A robot's base is open underneath for assembly. This cover closes it and carries a loop of cable harness that slides as the robot swivels. Heights run up from the floor.

- The base has a round recess, 554 mm across, with its seat 12 mm above the floor. The opening inside is 516 mm.
- Sixteen M6 threads lie on a 536 mm circle, the first at 11.25° from the forward axis.
- Between seat and cover lie a gasket, 1.3 mm when squeezed, and a plastic sliding sheet of 1.5 mm.
- Nothing may touch the floor, M6 screw heads of 6 mm included.
- The harness rests on it with about 50 N.
- Dust and damp from the floor.
- 600 a year.

Height decides this piece. Of the 12 mm under the seat, gasket and sliding sheet take 2.8 mm and the screw heads 6 mm, which leaves 3.2 mm. A cover 2 mm thick keeps the heads 1.2 mm off the floor.

That is stiff enough. With its rim held, a 2 mm steel disc of 268 mm radius sags about 0.5 mm under 50 N at its centre, and there are over 7 mm of air below it.

The disc is 552 mm across, so it drops into the recess with 1 mm to spare all round. Its sixteen 6.6 mm holes stand 105 mm apart and press the gasket evenly. It stays flat: a dished or ribbed cover would need a tool and would use up the little height there is. The laser cuts outline and holes from S235 sheet in one go, and paint protects it from damp.

CAD program (CadQuery, mm):

```python
"""Bottom cover."""

import cadquery as cq

CLEARANCE = {3: 3.4, 4: 4.5, 5: 5.5, 6: 6.6, 8: 9, 10: 11, 12: 13.5, 16: 17.5, 20: 22}

BOTTOM_COVER_D = 552
BOTTOM_COVER_THICK = 2
BOTTOM_SCREWS_D = 536


def make_bottom_cover():
    """Closes the base and carries the harness's slack loop.

    Drawn with one face on z = 0; in the base its underside lies 7.2 mm above the floor.
    """
    return (
        cq.Workplane("XY")
        .circle(BOTTOM_COVER_D / 2)
        .polarArray(BOTTOM_SCREWS_D / 2, 11.25, 360, 16)
        .circle(CLEARANCE[6] / 2)
        .extrude(BOTTOM_COVER_THICK)
    )


result = make_bottom_cover()
```
